Inside the plastic shell of a powered leg brace, against the wearer, a plate must take the six M4 x 18 screws that clamp shell and steel side bar under a drive bracket. From the plate's middle, along and across the limb, the screws sit at (±45, 0), (-26, ±12.5) and (31, ±12.5) mm, and pass through 14 mm of bracket, bar and shell before they reach it. The drive pulls with 1,160 N, 30.5 mm above the bracket; the shell offers a flat-bottomed recess of 100.8 x 36.8 mm that narrows to 14.4 mm at its ends, and a foam pad covers the plate toward the skin. Ten are needed a year, and sweat reaches them.

Loose nuts would press into the leg, so the plate itself is tapped. The screws have 4 mm left after the clamped stack. A 4 mm plate uses all of it, one diameter of thread, and no screw end stands out toward the skin.

The load is mild. If the whole 35 N m (1,160 N x 30.5 mm) came on these screws, the outermost would see about 220 N. What matters is spreading that over the plastic, so the plate is 100 x 36 mm, tapers to its end screws and has rounded corners. It fills the recess but for 0.4 mm all round.

A slot of 74 x 12 mm along the middle, where no screw sits, saves 27 g. 304 stainless stands sweat without a coating. The outline is cut by laser, the threads are made in a jig, and tumbling breaks the edges.

The part in CadQuery (millimetres):

```python
"""Backing plate."""

import cadquery as cq

BACKING_T = 4
BACKING_WINDOW = (74, 12)
BRACKET = [(-50, -7), (-34, -18), (34, -18), (50, -7), (50, 7), (34, 18), (-34, 18), (-50, 7)]
BRACKET_SCREWS = [(-45, 0), (-26, -12.5), (-26, 12.5), (45, 0), (31, -12.5), (31, 12.5)]

plate = (
    cq.Workplane("XY")
    .polyline(BRACKET)
    .close()
    .extrude(BACKING_T)
    .edges("|Z")
    .fillet(5)
)
plate = plate.faces(">Z").workplane(origin=(0, 0, 0)).slot2D(*BACKING_WINDOW).cutThruAll()

# The holes for the six screws
plate = plate.faces(">Z").workplane(origin=(0, 0, 0)).pushPoints(BRACKET_SCREWS).hole(4)

result = plate
```
